We need something between the underside of a quadcopter's frame and its battery, to stop the pack sliding and to soften landings, since the craft comes down on its pack. The pack weighs 242 g, is 35 mm wide and is held by a strap across the middle.

The frame plate is flat, about 68 mm long and 44 mm wide. With its centre as datum and x along the craft, flush screw heads of 6.7 mm lie at (±24.7, ±11.2) and (±18.7, ±6.5). Key holes of 4.5 mm lie at (±10, ±10). All must stay reachable with the part in place, because these screws come out for trackside repairs.

It sees grass, dust and sun. 3,000 a year.

Grip and softness call for rubber, and sun for EPDM. A flat shape die-cut from 2 mm sheet is enough, and adhesive tape holds it to the plate.

The pad is 63 mm long, and its two ends are 35 mm wide, the width of the pack, so the battery can't rock sideways. Between them runs a 5.6 mm spine that keeps the ends in one piece and lines them up when the pad is stuck on.

The inner edges go round the screw heads. The ends reach past the outer heads with about 0.2 mm to spare, and the spine passes between the inner ones. The narrowest strip is 2.7 mm, wider than the sheet is thick, so it cuts cleanly. Corners have a 1 mm radius.

The model, in build123d:

```python
"""Battery pad."""

from build123d import *

PAD_T = 2
PAD_QUARTER, PAD_R = [(31.5, 17.5), (21, 17.5), (21, 14.8), (28.3, 14.8), (28.3, 8.4), (22.3, 5.8), (22.3, 2.8)], 1


def flipped(points, a=1, b=1):
    """The same run of points, mirrored and walked backward."""
    return [(a * x, b * y) for x, y in reversed(points)]


def both_sides(half):
    return half + flipped([p for p in half if p[1]], b=-1)


def rounded(points, radius):
    """A polygon with all its corners rounded."""
    with BuildSketch(mode=Mode.PRIVATE) as outline:
        with BuildLine():
            FilletPolyline(*points, radius=radius, close=True)
        make_face()
    face = outline.face()
    return face if face.normal_at().Z > 0 else -face


def pad_outline():
    return both_sides(PAD_QUARTER + flipped(PAD_QUARTER, a=-1))


with BuildPart() as pad:
    extrude(rounded(pad_outline(), PAD_R), PAD_T)

result = pad.part
```
